At each end of a servo motor's stator, coils of enamelled wire turn round the teeth. Something must keep them off the steel, the bore and the housing.

- Stack face is the datum; twelve teeth, 11 mm wide, at 30° steps; stator bore 86 mm; slot bottoms 54.5 mm from the axis
- Slot insulation stands 3 mm out of the face beside each tooth
- Each coil's end turns build up 7 mm high
- The housing is bored at least 120 mm round both ends, and the rotor passes the bore during assembly
- Wire 0.85 mm, wound under tension by needle; 400 V drive; resin dip afterwards
- Continuous heat above 100 °C
- 12,000 a year

Glass-filled PPS stands the heat and the resin bake, and fills thin walls, so the insulator is one moulding.

Each tooth gets a nose as wide as the tooth and 4.5 mm high. That is higher than the 3 mm of slot insulation, which it backs, and its 1.5 mm edges keep the wire from kinking. A tab 1.8 mm thick on the inner side holds the turns out of the bore; it starts 43.6 mm from the axis, 0.6 mm clear of the bore's edge. Outside, a ring 116.4 mm across joins all twelve noses and keeps the turns off the housing.

Tabs and ring are 12 mm high, half a millimetre more than nose and coil together. The noses are hollow from below, so that their top is 2 mm thick and does not sink. The flat back is the parting face, and every wall drafts away from it.

CAD program (CadQuery, mm):

```python
"""End insulator."""

from math import radians, tan
import cadquery as cq

SLOTS = 12
TOOTH_W = 11
CAP_D, CAP_BORE, CAP_H, CAP_NOSE, CAP_NOSE_R, CAP_TAB, CAP_TAB_T, CAP_WALL = 116.4, 111.2, 12, 4.5, 1.5, 43.6, 1.8, 2


def lean(depth, angle):
    """How far a drafted wall moves over its depth."""
    return depth * tan(radians(angle))


def nose_pocket():
    """The hollow of one of the end insulator's noses, which opens toward the stack."""
    length = CAP_BORE / 2 - CAP_TAB - CAP_WALL - 0.5
    profile = cq.Sketch().rect(length, TOOTH_W - 2 * CAP_WALL).vertices().fillet(1)
    return (
        cq.Workplane("XY")
        .placeSketch(profile)
        .extrude(CAP_NOSE - CAP_WALL, taper=2)
        .translate((CAP_TAB + CAP_WALL + length / 2, 0, 0))
    )


half = TOOTH_W / 2
cap = (
    cq.Workplane("XZ")
    .polyline([(CAP_BORE / 2, 0), (CAP_D / 2, 0), (CAP_D / 2 - lean(CAP_H, 1), CAP_H), (CAP_BORE / 2 + lean(CAP_H, 1), CAP_H)])
    .close()
    .revolve(360, (0, 0), (0, 1))
)

# A rounded nose on each tooth, which backs the liners' ends, and a tab that keeps the end turns out of the bore
nose = (
    cq.Workplane("YZ")
    .workplane(offset=CAP_TAB + 1)
    .polyline([(-half, 0), (half, 0), (half - 0.15, CAP_NOSE), (0.15 - half, CAP_NOSE)])
    .close()
    .extrude(CAP_BORE / 2 - CAP_TAB)
    .edges("|X and >Z")
    .fillet(CAP_NOSE_R)
)
tab = (
    cq.Workplane("XY")
    .rect(CAP_TAB_T, TOOTH_W)
    .extrude(CAP_H, taper=1)
    .translate((CAP_TAB + CAP_TAB_T / 2, 0, 0))
)
tooth = nose.union(tab).cut(nose_pocket())

for k in range(SLOTS):
    cap = cap.union(tooth.rotate((0, 0, 0), (0, 0, 1), 360 / SLOTS * k))

result = cap
```
